Closes the top of a 200 ml water-sampling syringe and carries its outlet nozzle. Five syringes stand in each probe, so ten caps are needed a year.

- Datum: the underside of the probe's upper disc, on the syringe's axis.
- The PVC barrel has a 40 mm bore and is 50 mm outside. The bore widens to 42 mm over the last 3 mm, as a lead-in for O-rings. Its end lies 4 mm below the datum.
- The piston's top comes to 14.5 mm below the datum.
- The disc is 12 mm thick and has a 24.3 mm hole, which locates the syringe.
- The nozzle has an M6 stud, 14 mm long, and an O-ring of 6 x 1.5 mm. Its shoulder seats 24 mm above the datum.
- Pressure inside is 1 bar while emptying.
- Samples are tested for trace metals, and little of one may remain to spoil the next.

A plastic cap has no bare metal to corrode into the sample, and PVC bonds to the PVC barrel with solvent cement. But rigid PVC is stabilised with metal compounds, in some grades of lead or cadmium. The bar must therefore be a drinking-water grade free of both, and a blank of pure water left in the syringe shows what it still gives off. The cap is turned from bar, since all its features lie on one axis.

A spigot of 39.75 mm enters the barrel by 10 mm. The 7 mm of it beyond the barrel's lead-in fit closely and give the joint its area. It ends 0.5 mm above the piston. That gap, the 4 mm passage and the room under the nozzle's stud hold about 1 ml, half a percent of a sample.

A collar, 50 mm in diameter and 4 mm thick, lies between barrel and disc. The 126 N that 1 bar puts on the bore therefore goes into the disc, and does not hang on the glue.

The 24 mm neck passes the disc and carries the nozzle 12 mm above it. The M6 thread runs deeper than the stud, so the nozzle's shoulder seats first. A recess, 9.4 mm wide and 1.15 mm deep, squeezes the 1.5 mm O-ring by about a quarter. The neck's top edge has a 4 mm chamfer.

CAD program (build123d, mm):

```python
"""Barrel cap. The datum, the underside of the probe's upper disc, lies at z = 462; z points up, to the nozzle."""

from build123d import *

IN_TUBE = 0.25  # play of a spigot in a tube's bore
RING_THICK = 12
RING_Z = (212, 462)
RING_INSIDE = (RING_Z[0] + RING_THICK, RING_Z[1])
BARREL_D = 50
BORE = 40
COLLAR = 4
NECK_D = 24
PISTON_Z = (426, 447.5)
NOZZLE_Z = 486
NOZZLE_THREAD = 14
NOZZLE_RING_SEAT = 1.15


def half(*corners):
    """Half the section of a round piece, from corners (diameter, z) or (diameter, z, chamfer)."""
    with BuildSketch(Plane.XZ) as sketch:
        Polygon(*[(corner[0] / 2, corner[1]) for corner in corners], align=None)
        for d, z, size in (corner for corner in corners if len(corner) == 3):
            chamfer(sketch.vertices().sort_by_distance((d / 2, z, 0))[0], size)
    return sketch.sketch


z, low, spigot, seat, floor = RING_INSIDE[1], PISTON_Z[1] + 0.5, BORE - IN_TUBE, NOZZLE_Z - NOZZLE_RING_SEAT, NOZZLE_Z - NOZZLE_THREAD - 4
with BuildPart() as part:
    revolve(half((4, low), (spigot, low, 0.8), (spigot, z - COLLAR), (BARREL_D, z - COLLAR), (BARREL_D, z, 0.5), (NECK_D, z), (NECK_D, NOZZLE_Z, 4),
                 (9.4, NOZZLE_Z), (9.4, seat), (6, seat), (6, floor), (4, floor)), Axis.Z)

result = part.part
```
